- Upper half of a balance's case. It carries the panel and a heated chamber housing, and keeps spills from the electrics.
- Datum: weighing post's axis at the bench; x right, y rearward, z up, mm.
- Base: 198 wide, y −171 to 156; pillars at x ±78, y −60 and 74, z 66; a lip 2.9 high along its edge. The edge lies at z 28 in front, climbs from y −130 to z 59 at y −44, and rises to z 66 over two rear sockets, between x 31 and 89 on either side.
- Panel: slopes 18° through y −164, z 46. Display 132 × 41 × 6, below a 0.8 key board and 0.3 film, both 184 wide and 94 long in the middle. Keys take 5 N. Up the slope from there, the display's middle lies at 47 and the key board's connector at 77; both have leads going down.
- Chamber housing: bosses at (±50, −22), z 86.5, and (±40, 128), z 120. Its post tube presses a grommet (hole 20, panel 3, flange 2.5) at z 87.6.
- Its drain drips up to 20 ml at (−68, 10); a slit at x −90 leads out.
- Cable grommet, hole 16, at (66, 120). Blanking plug, 8 across, in the right side.
- 220 V inside; ethanol wiping. 3,000 a year.

This part is a roof for the electrics, a seat for the panel and a foundation for the chamber. Slope, kerb and pillars come out of one mould, which pays at 3,000 a year. Flame-retardant ABS will do, since the chamber stands on a thin edge and four bosses, with air between.

The top lies at z 85.5 and is 3 mm thick, as the grommets need. The chamber's tube then squeezes the post grommet by 0.4 mm and seals it.

Two hollow pillars rise 34.5 mm to the chamber's rear bosses, and two low pads meet the front ones. All four screws enter from below, so no screw hole opens into the chamber.

Under the drain a kerb 3.5 mm high forms a gutter 18 mm wide, open only toward the left slit.

The panel has a recess 1.1 mm deep, so key board and film lie flush. About 2.7 mm of wall remains behind the keys to take a push. A deeper pocket holds the display. A groove over the base's lip locates the two halves. It reaches 3.2 mm above the base's edge, 0.3 mm higher than the lip. In a groove no higher than the lip, a lip moulded even 0.1 mm too high would keep the pillars from meeting.

The model, in CadQuery:

```python
"""Cover. Here y counts from 172 mm in front of the brief's datum, so the weighing post stands at y 172; x and z are the brief's."""

import math
import cadquery as cq

DRAFT = 1
WALL = 3
BOSS_D, PILOT_D, CLEAR_D, CUP_D, SEAT = 6, 2.2, 3.4, 7, 2.5  # for 2.9 thread-forming screws
CASE, CASE_Z = (99, 1, 328, 10, 850), 43
SEAM_Z, TOP_Z, RISER_Z, REVEAL = 59, 85.5, 66, 0.4
SEAM = [(-40, 28, 0), (42, 28, 0), (128, SEAM_Z, 60), (380, SEAM_Z, 0)]
RISER_X, RISER_Y, RISER_ANGLE = (31, 89), 320, 68
LIP_INSET, LIP_HIGH = 1.6, 2.9  # the lip runs all round, and over the sockets
SLOPE, PANEL_Y, PANEL_Z = 18, 8, 46
PANEL = cq.Plane(
    origin=(0, PANEL_Y, PANEL_Z),
    xDir=(1, 0, 0),
    normal=(0, -math.sin(math.radians(SLOPE)), math.cos(math.radians(SLOPE))),
)
RISE = math.tan(math.radians(SLOPE))
TOP = [(-40, PANEL_Z - (PANEL_Y + 40) * RISE, 0), (PANEL_Y + (TOP_Z - PANEL_Z) / RISE, TOP_Z, 90), (380, TOP_Z, 0)]
CASE_SCREWS, JOIN_Z = [(x, y) for y in (112, 246) for x in (-78, 78)], 66
PLUG_Y, PLUG_Z, PLUG_D = 86, 61, 8
DUCT, DUCT_D = (66, 292), 16  # the leads are sealed into a grommet here with silicone
POST_DUCT_D = 20
KEYPAD = (92, -4.5, 89, 4, 850)
FILM = 0.3
KEYBOARD_T = 0.8
SCREEN_V = 47
DISPLAY = (132, 41, 6)
TAIL_V = 77  # connector under the keypad
PAN_Y = 172
CHAMBER = (92.5, 94.5, 322, 9, 520)
LEGS, LEG_Z = [(-50, 150), (50, 150)], TOP_Z + 1  # the chamber's front bosses, screwed from under the cover
DECK_SCREWS, DECK_JOIN_Z = [(-40, 300), (40, 300)], 120
DRAIN = (-68, 182)
GUTTER = (-90, 18, 3.5)


def lean(height, angle=DRAFT):
    return height * math.tan(math.radians(angle))


def plan(outline, inset=0):
    """An outline with a bowed front and round corners."""
    half, front, rear, corner, bow = outline
    return (
        cq.Sketch()
        .push([(0, rear - inset - 200)])
        .rect(2 * (half - inset), 400)
        .push([(0, front + bow)])
        .circle(bow - inset, mode="i")
        .reset()
        .vertices()
        .fillet(corner - inset)
        .reset()
    )


def under(line, dz=0, dy=0):
    """All that lies under a side line."""
    points = [(380 + dy, -40), *[(y + dy, z + dz) for y, z, _ in line[::-1]], (-40 + dy, -40)]
    body = cq.Workplane("YZ", origin=(-160, 0, 0)).polyline(points).close().extrude(320)
    for y, z, radius in line:
        if radius:
            body = body.edges(cq.selectors.NearestToPointSelector((0, y + dy, z + dz))).fillet(radius)
    return body


def pegs(places, d, z0, z1, draft=DRAFT):
    """Upright cones, d across at z1 and widening toward z0."""
    r, high = d / 2, abs(z1 - z0)
    start, axis = cq.Vector(0, 0, 0), cq.Vector(0, 0, z1 - z0)
    if draft:
        peg = cq.Solid.makeCone(r + lean(high, draft), r, high, start, axis)
    else:
        peg = cq.Solid.makeCylinder(r, high, start, axis)
    return cq.Workplane("XY", origin=(0, 0, z0)).pushPoints(places).eachpoint(lambda loc: peg.moved(loc))


def boss(body, places, root, tip):
    """Feature: bosses for thread-forming screws."""
    return body.union(pegs(places, BOSS_D, root, tip)).cut(
        pegs(places, PILOT_D, tip, root + math.copysign(1, tip - root), 0.6)
    )


def cup(body, places, root, tip, mouth):
    """Feature: hollow pillars from root up to tip, open at mouth, with a seat for a screw's head."""
    return (
        body.union(pegs(places, CUP_D + 4, root, tip))
        .cut(pegs(places, CUP_D, mouth, tip - SEAT))
        .cut(pegs(places, CLEAR_D, root, tip, 0))
    )


def under_seam(gap=0, play=0):
    """The base's side of the seam, which rises over the two sockets."""
    left, right = RISER_X[0] - gap - play, RISER_X[1] + gap + play
    low, high = SEAM_Z - 1, RISER_Z + gap
    run = (high - low) / math.tan(math.radians(RISER_ANGLE))
    riser = (
        cq.Workplane("XZ", origin=(0, RISER_Y, 0))
        .polyline([(left, low), (right, low), (right - run, high), (left + run, high)])
        .close()
        .extrude(-60)
    )
    return under(SEAM, gap).union(riser).union(riser.mirror("YZ"))


def lip(play=0, room=0):
    """The base's lip; the groove for it has play at the sides and room above."""
    return (
        cq.Workplane("XY")
        .placeSketch(plan(CASE, LIP_INSET - play))
        .extrude(80)
        .intersect(under_seam(LIP_HIGH + room, play))
        .cut(under_seam(-1))
    )


def cover_body(inset=0):
    def rim(e):
        c = e.Center()
        return (e.BoundingBox().zmin > 30 and abs(c.x) > 1) or (c.z > 30 and not 10 < c.y < 320)

    return (
        cq.Workplane("XY", origin=(0, 0, 20))
        .placeSketch(plan(CASE, inset - lean(CASE_Z - 20)))
        .extrude(80, taper=DRAFT)
        .intersect(under(TOP, -inset, inset))
        .edges()
        .filter(rim)
        .fillet(max(4 - inset, 1))
    )


def keypad_face(grow=0):
    """The keypad's outline; its rear edge follows the chamber's bow."""
    half, front, rear, corner, bow = KEYPAD
    return (
        plan((half, front, 120, corner, bow), -grow)
        .push([(0, rear + CHAMBER[4])])
        .circle(CHAMBER[4] - grow, mode="s")
        .reset()
        .vertices(">Y")
        .fillet(corner + grow)
        .reset()
        .faces()
        .val()
    )


def display_pocket(grow=0):
    """An upright pocket whose floor slopes with the panel."""
    length, width, depth = DISPLAY
    middle = PANEL.toWorldCoords((0, SCREEN_V, -FILM - KEYBOARD_T - depth / 2))
    outline = (
        cq.Sketch()
        .rect(length + 3 + 2 * grow, width + 3 + 2 * grow)
        .vertices()
        .fillet(1.5 + grow)
        .reset()
    )
    above_floor = (
        cq.Workplane(PANEL)
        .workplane(offset=-FILM - KEYBOARD_T - depth - grow)
        .rect(400, 400)
        .extrude(100)
    )
    return (
        cq.Workplane("XY", origin=(0, middle.y, 80))
        .placeSketch(outline)
        .extrude(-45, taper=DRAFT)
        .intersect(above_floor)
    )


def gutter():
    """A kerb round the place where the drain drips, open toward the slit."""
    end, width, high = GUTTER
    run, inner, outer = end - DRAIN[0], width / 2, width / 2 + 1.8
    return (
        cq.Workplane("XY", origin=(DRAIN[0], DRAIN[1], TOP_Z - 0.5))
        .moveTo(run, -outer)
        .lineTo(0, -outer)
        .threePointArc((outer, 0), (0, outer))
        .lineTo(run, outer)
        .lineTo(run, inner)
        .lineTo(0, inner)
        .threePointArc((inner, 0), (0, -inner))
        .lineTo(run, -inner)
        .close()
        .extrude(high + 0.5, taper=DRAFT)
    )


roof = TOP_Z - WALL + 1
cover = (
    cover_body()
    .cut(cover_body(WALL).cut(display_pocket(2.5)))
    .cut(under_seam(REVEAL))
    .cut(lip(0.25, 0.3))  # the pillars meet before the lip fills its groove
)
for x, y in CASE_SCREWS:
    cover = boss(cover, [(x, y)], min(TOP_Z, PANEL_Z + (y - PANEL_Y) * RISE) - 2.5, JOIN_Z)
cover = cup(cover, DECK_SCREWS, roof, DECK_JOIN_Z, roof - 1)
cover = cup(cover, LEGS, roof, LEG_Z, roof - 1)
cover = cover.union(gutter())

keypad_seat = cq.Workplane(PANEL).workplane(offset=-FILM - KEYBOARD_T).plane.location
keypad = cq.Solid.extrudeLinear(keypad_face(0.4).moved(keypad_seat), cq.Vector(0, 0, 3))
cover = cover.cut(cq.Workplane(obj=keypad)).cut(display_pocket())
for v, size in ((TAIL_V, (22, 9)), (SCREEN_V, (40, 20))):
    cover = cover.cut(cq.Workplane("XY", origin=PANEL.toWorldCoords((0, v, -4)).toTuple()).box(*size, 30))
cover = cover.cut(pegs([DUCT], DUCT_D, TOP_Z - WALL, TOP_Z, 0))
cover = cover.cut(pegs([(0, PAN_Y)], POST_DUCT_D, TOP_Z - WALL, TOP_Z, 0))
cover = cover.cut(
    cq.Workplane("YZ", origin=(CASE[0] - 5, PLUG_Y, PLUG_Z)).circle(PLUG_D / 2).extrude(10)
)

result = cover
```
